Please design the hub that carries an encoder's glass disc on the rear end of a motor shaft. Zero is the shaft's end face, outward positive.

The shaft ends in a stub 10 mm across and 10 mm long, with an M4 thread in its centre for a low-head screw (head 7 mm across, 2.8 mm high). The disc is 46 mm outside, 14 mm in the bore and 1 mm thick; its underside lies at 1 mm. It is centred by its tracks to 0.003 mm under a microscope and then bonded. A ring magnet, 14 x 9.1 x 2.5 mm, is bonded on above it.

Nothing that turns may reach 5.4 mm, where a cable lies. Below the disc, stay within a 14 mm radius. The shaft accelerates at up to 11,000 rad/s², and the disc must never slip. Its zero is stored after fitting, so any angle will do. Yearly need: 6,000.

The disc can only run as true as its seat, so the hub is turned: bore first, then the disc's seat. Free-cutting stainless 303 needs no coating that would spoil the fit of the bore.

A 10 mm bore, 9 mm long, slides closely over the stub. The screw clamps a 2 mm floor against the shaft's end. At 2 N m it pulls with about 2500 N, and friction holds over 1 N m, where disc and hub ask for a few hundredths. A key would add nothing.

The disc lies on a flange of 12 mm radius, 2 mm thick. The boss inside it is 13.7 mm across, which leaves 0.15 mm all round for nudging the disc true. The boss ends at 2.3 mm, just above the glass, so the magnet rests on metal and not on the disc.

A 9 mm nose centres the magnet and hides the screw's head. Nose, magnet and head all end at 4.8 mm, 0.6 mm below the cable.

The model, in OpenSCAD:

```openscad
// Encoder hub. The finished part's z runs from the shaft's end face, outward.
// STUB_Z, DISC_Z and the other places along z count from a plane 160 mm further in; STUB_END is taken off them last.

$fn = 96;

STUB_R = 5;
STUB_Z = 150;
STUB_END = 160;
DISC_BORE_R = 7;
DISC_Z = STUB_END + 1;
DISC_PLAY = 0.15;  // room to centre the disc by its tracks
LOW_HEAD_H = 2.8;
HUB_SINK_D = 7.4;
HUB_SCREW_Z = STUB_END + 2;
HUB_NOSE_R = 4.5;
HUB_TOP = HUB_SCREW_Z + LOW_HEAD_H;  // all that turns ends below the cable, which lies 5.4 from the shaft's end
TURN_MAGNET_T = 2.5;
TURN_MAGNET_Z = HUB_TOP - TURN_MAGNET_T;
CLEAR_M4 = 4.5;

// Outlines are points of (radius, z).
HUB_OUTSIDE = [
    [HUB_NOSE_R - 0.3, HUB_TOP],
    [HUB_NOSE_R, HUB_TOP - 0.3],
    [HUB_NOSE_R, TURN_MAGNET_Z],
    [DISC_BORE_R - DISC_PLAY - 0.3, TURN_MAGNET_Z],
    [DISC_BORE_R - DISC_PLAY, TURN_MAGNET_Z - 0.3],
    [DISC_BORE_R - DISC_PLAY, DISC_Z],
    [12, DISC_Z]
];
HUB_UNDERSIDE = [
    [12, DISC_Z - 2],
    [8, DISC_Z - 2],
    [8, STUB_Z + 1.3],
    [7.7, STUB_Z + 1]
];
HUB_BORE = [
    [STUB_R + 0.3, STUB_Z + 1],
    [STUB_R, STUB_Z + 1.3],
    [STUB_R, STUB_END],
    [CLEAR_M4 / 2, STUB_END],
    [CLEAR_M4 / 2, HUB_SCREW_Z],
    [HUB_SINK_D / 2, HUB_SCREW_Z],
    [HUB_SINK_D / 2, HUB_TOP]
];

module hub() {
    translate([0, 0, -STUB_END])
        rotate_extrude()
            polygon(concat(HUB_OUTSIDE, HUB_UNDERSIDE, HUB_BORE));
}

hub();
```
